The sheet-metal tower of an outdoor robot stands on a flat deck and must keep rain out at its foot. Take the tower's rear face and centre line as datum. Its side walls are 452 mm apart outside, run 450 mm forward and have inward feet 40 mm wide, which reach from 20 to 415 mm forward. Where each of these feet ends in front, its bend relief leaves a slot 2 mm wide and 6 mm high in the wall. The back has a foot 19 mm deep. Six M5 screws pass through 8 mm holes in the side feet, 200 mm either side of the centre and 45, 165 and 285 mm forward. The feet are held 1.7 mm above the deck. Inside stands an upright rim, 360 mm wide, whose rear wall is 25 mm forward. The front of the tower is sealed separately. 60 a year.

EPDM stands sun and rain, and 2 mm sheet squeezed into a 1.7 mm gap is pressed by 15 per cent. The gasket is laser-cut, so it needs no cutting die at 60 a year.

I make it one U instead of three strips, so that there is no joint at the rear corners, where side and back feet meet. The arms are 40 mm wide and the back is 19 mm, like the feet above them, and the inner edge stays 6 mm clear of the upright rim all round. The front is left open, since that side has its own seal.

The screws are a leak path too, because the holes in the feet are 3 mm larger than the screws. The rubber's holes are only 5.5 mm, so it lies close round each screw. The weak spot is the middle of the back, 200 mm from the nearest screws, where the seal relies on the stiffness of the folded foot. Another is the last 35 mm of each arm, which lies beyond the side foot and is pressed only by the wall's 2 mm edge.

The slot at the front end of each side foot is above the rubber, so the gasket can't close it. Left open, it lets rain in. I therefore ask the tower's designer to have both slots, 2 mm wide and 6 mm high, welded shut before the tower is painted. The welds are to be dressed flush underneath, because the wall's edge presses the rubber there.

CAD program (build123d, mm):

```python
"""Tower gasket. A rubber U under the tower's side walls and back, which also seals the tower's six screws. The tower's rear face is at y = 215, and forward is -y. The gasket is drawn with its underside at z = 0, but DECK_Z and the other heights are above the ground"""

import math
from build123d import *

X, Y, Z = Vector(1, 0, 0), Vector(0, 1, 0), Vector(0, 0, 1)
CUT = Mode.SUBTRACT
SIDES = (1, -1)
CLEAR = {2: 2.4, 3: 3.4, 4: 4.5, 5: 5.5, 6: 6.6, 8: 9, 10: 11}  # ISO 273 clearance holes
RAIL_Z = 588
RAIL_SCREW_X = 200
TOWER_SCREW_Y = (-70, 50, 170)
LID_T = 5
GASKET_SET = 1.7
SKIN = 2
DECK_Z = RAIL_Z + LID_T + SKIN
RAKE = math.tan(math.radians(21.5))
PROW_Y = -263
PROW_Z = 1152
CORE_X = 147
CHEEK = 160
BOX_X = 226
BOX_CHAMFER = 85
BACK_Y = 215
FLANK_FOOT = 40
FOOT_Z = DECK_Z + GASKET_SET
BACK_FOOT = 19


def at(point, z=Z, x=None):
    """A place whose z axis points the given way."""
    z = Vector(z).normalized()
    return Location(Plane(Vector(point), x_dir=Vector(x) if x is not None else (X if abs(z.X) < 0.99 else Y) - z * z.dot(X if abs(z.X) < 0.99 else Y), z_dir=z))


def across(points):
    """The same points on the other side of the centre plane."""
    return [(-p[0], *tuple(p)[1:]) for p in map(tuple, points)]


def boss(diameter, points, way, length, mode=Mode.ADD):
    """Round bosses that start at the points and run the given way."""
    with Locations(*[at(p, way) for p in points]):
        Cylinder(diameter / 2, length, align=(Align.CENTER, Align.CENTER, Align.MIN), mode=mode)


def drill(diameter, points, way, depth):
    boss(diameter, points, way, depth, CUT)


def outline(points, plane=Plane.XY, radius=0):
    """A sketch of one polygon, with its corners rounded."""
    with BuildSketch(plane) as sketch:
        Polygon(*(points if sum(a[0] * b[1] - a[1] * b[0] for a, b in sides(points)) > 0 else points[::-1]), align=None)
        if radius:
            fillet(sketch.vertices(), radius)
    return sketch.sketch


def sides(points):
    return list(zip(points, points[1:] + points[:1]))


def prow_y(z):
    """The raked front of the tower at a height."""
    return PROW_Y - (PROW_Z - z) * RAKE


def chamfer_point(x, z, side=1):
    """A point on the front chamfer of a side box."""
    return Vector(side * x, prow_y(z) + CHEEK + BOX_CHAMFER * (x - CORE_X) / (BOX_X - CORE_X), z)


front = chamfer_point(BOX_X, FOOT_Z).Y + SKIN
half = [(BOX_X, BACK_Y), (BOX_X, front), (BOX_X - FLANK_FOOT, front), (BOX_X - FLANK_FOOT, BACK_Y - BACK_FOOT)]
with BuildPart() as part:
    extrude(outline(half + across(half)[::-1], radius=2), SKIN)
    drill(CLEAR[5], [(s * RAIL_SCREW_X, y, 0) for s in SIDES for y in TOWER_SCREW_Y], Z, SKIN)

result = part.part
```
